Close the outer face of a power wheelchair's rear wheel, so that dirt and fingers stay away from the hub motor and its screws; 1,200 are made a year. Distances run outward from the wheel's middle plane. The rim's opening is 199 mm across and its edge lies at 26 mm; the motor, 108 mm across, ends at 23 mm. Its fixing flange, 8 mm thick, has its outer face at −7.5 mm and three 3.9 mm holes on a 61 mm radius, 120° apart, reached from behind. The rim's 4 mm web lies on that flange, with 8.6 mm holes over them. Doorways allow up to 40 mm. Expect rain, sun and knocks against door frames.

The flange can be reached from behind, so the outside needs no screws. I mould a shallow ASA dome, 197 mm across with a 2.5 mm wall, which leaves about 1 mm to the rim all round.

The level centre is 100 mm across and stands at 31 mm. Its inside, at 28.5 mm, clears the motor by 5.5 mm, and its outside keeps well within the doorway limit. From there the dome falls to a rounded shoulder, so that a door frame slides off it.

Three posts reach back from the dome to the flange at −7.5 mm. They are 7 mm across at the foot, thin enough to pass the web's 8.6 mm holes, and widen toward the dome for draft. Each is cored for a 3.5 mm tapping screw; a 19 mm screw through the 8 mm flange gets 11 mm of plastic. Dome, posts and cores all release along the wheel's axis, so a two-part mould makes it.

The model, in FreeCAD:

```python
"""Wheel disc."""

import math
import FreeCAD as App
import Part
from FreeCAD import Vector


def polar(origin, radius, angle):
    return (origin[0] + radius * math.cos(math.radians(angle)), origin[1] + radius * math.sin(math.radians(angle)))


WALL = 2.5  # moulded covers
MOTOR_FLANGE = (-15.5, -7.5)
MOTOR_BOLT_R = 61
COVER_BOSSES = (0, 120, 240)
WHEEL_DISC = (197, 20, 27.5, MOTOR_FLANGE[1], 100)


def outline(*corners):
    """A polygon of (radius, height) in the XZ plane; a corner (x, z, r) is rounded."""
    points = [Vector(c[0], 0, c[1]) for c in corners]
    ends = []
    for i, corner in enumerate(corners):
        p = points[i]
        if len(corner) < 3:
            ends.append((p, None, p))
            continue
        r = corner[2]
        back = (points[i - 1] - p).normalize()
        ahead = (points[(i + 1) % len(points)] - p).normalize()
        half = back.getAngle(ahead) / 2
        setback = r / math.tan(half)
        middle = p + (back + ahead).normalize() * (r / math.sin(half) - r)
        ends.append((p + back * setback, middle, p + ahead * setback))
    edges = []
    for (enter, middle, leave), (following, _, _) in zip(ends, ends[1:] + ends[:1]):
        if middle is not None:
            edges.append(Part.Arc(enter, middle, leave).toShape())
        edges.append(Part.LineSegment(leave, following).toShape())
    return Part.Face(Part.Wire(edges))


def peg(centre, z0, d0, z1, d1):
    """An upright cone: a boss or a cored hole with its draft."""
    base = Vector(centre[0], centre[1], z0)
    cone = Part.makeCone(d0 / 2, d1 / 2, z1 - z0, base)
    return cone.rotated(base, Vector(0, 0, 1), math.degrees(math.atan2(2, 1)))


def spun(*corners):
    """A section (radius, height) revolved about Z."""
    return outline(*corners).revolve(Vector(0, 0, 0), Vector(0, 0, 1), 360)


def hub_cover(d, rim, crown, foot, flat):
    """Its posts stand at the height foot; flat is the diameter of the level centre."""
    def dome(wall):
        return spun((0, rim - 6), (d / 2 - wall + 0.2, rim - 6), (d / 2 - wall - 0.2, crown - wall, 4 - wall), (flat / 2, 31 - wall), (0, 31 - wall))
    spots = [polar((0, 0), MOTOR_BOLT_R, a) for a in COVER_BOSSES]
    roof = crown + (31 - crown) * (d / 2 - MOTOR_BOLT_R) / (d / 2 - flat / 2) - WALL / 2
    posts = [peg(p, foot, 7, roof, 7.8).cut(peg(p, foot, 3, crown - 1.5, 2.5)) for p in spots]
    above = Part.makeBox(2 * d, 2 * d, 100, Vector(-d, -d, rim))
    cover = dome(0).common(above).cut(dome(WALL))
    return cover.multiFuse(posts).removeSplitter()


result = hub_cover(*WHEEL_DISC)
Part.show(result)
```
